- Upper housing of the signal light on a tugger robot's mast. It holds a light-diffusing tube in place.
- Datum: the tube's top edge, on the beacon's axis.
- Tube: 92 mm outside, 86 mm inside, loose until the cap holds it down.
- Two threaded M3 posts inside the tube, at 20 mm either side of the axis, end 19.6 mm above the datum.
- A separate dome closes the top: 72 mm across, with a plug 65.6 mm wide and 3 mm deep, hollow inside 60 mm. It is glued in last, and should hide the screws.
- No light source sits above the datum.
- Loads are knocks and the screws' clamping. Indoors, dusty.
- One per robot, 100 a year.

At 100 a year a mould would not pay, and the shape is hollow on both sides, so the cap is printed in PA12 powder, which needs no supports.

Its rim sits on the tube's edge at the full 92 mm. A spigot 85.6 mm wide and 3 mm deep drops inside and centres the tube with 0.2 mm of play all round.

A 2.5 mm ceiling spans the two posts, with its underside 20.1 mm above the rim and so 0.5 mm clear of them. Two M3 screws through 3.4 mm holes draw it down and pull the rim onto the tube, and no glue is needed. Without the gap the ceiling would meet the posts just as the rim meets the tube, and a few tenths of a millimetre of error could leave the tube to rattle.

Above the ceiling a recess 66 mm wide and 3.4 mm deep takes the dome's plug. The screw heads lie inside the dome's hollow and stay out of sight. Outside, a curve of 60 mm radius narrows the cap from 92 mm to 74 mm at the top, 1 mm wider all round than the dome.

The model, in FreeCAD:

```python
"""Beacon cap. z = 0 is the underside of the beacon's base; the datum, the tube's top edge, lies at z = 72."""

import math

import FreeCAD as App
import Part
from FreeCAD import Vector

CLEAR = {2: 2.4, 3: 3.4, 4: 4.5, 5: 5.5, 6: 6.6, 8: 9}  # ISO 273 clearance holes
WALL = 3
BEACON_D = 92
BAND_Z = 35
BAND_H = 37
DOME_Z = 98
LED_BOARD_Z = 40
LED_POST_X = 20
LED_POST_L = 50
POST_GAP = 0.5  # between posts and ceiling, so that the screws clamp the tube
BOARD_T = 1.6


def pair(x, y):
    return [(-x, y), (x, y)]


def holes(shape, d, points):
    """Through holes in the shape."""
    return shape.cut([Part.makeCylinder(d / 2, 2000, Vector(x, y, -1000)) for x, y in points])


def radius_arc(start, end, radius):
    """Short arc in the XZ plane, bulging to the left of the way from start to end."""
    chord = end - start
    sagitta = radius - math.sqrt(radius**2 - (chord.Length / 2) ** 2)
    left = Vector(-chord.z, 0, chord.x).normalize()
    return Part.Arc(start, (start + end) * 0.5 + left * sagitta, end).toShape()


BAND_BORE, DOME_D = BEACON_D - 2 * WALL, 74
CAP_CEILING = LED_BOARD_Z + BOARD_T + LED_POST_L + POST_GAP

rim, r = BAND_Z + BAND_H, BEACON_D / 2
points = [Vector(x, 0, z) for x, z in [
    (r, rim), (BAND_BORE / 2 - 0.2, rim), (BAND_BORE / 2 - 0.2, rim - 3), (40, rim - 3), (40, rim + 6), (34, CAP_CEILING), (0, CAP_CEILING),
    (0, CAP_CEILING + 2.5), (33, CAP_CEILING + 2.5), (33, DOME_Z), (DOME_D / 2, DOME_Z)]]
arc = radius_arc(points[-1], points[0], 60)
profile = Part.Face(Part.Wire([arc] + Part.makePolygon(points).Edges))
cap = profile.revolve(Vector(0, 0, 0), Vector(0, 0, 1), 360)
cap = holes(cap, CLEAR[3], pair(LED_POST_X, 0))

result = cap
Part.show(result)
```
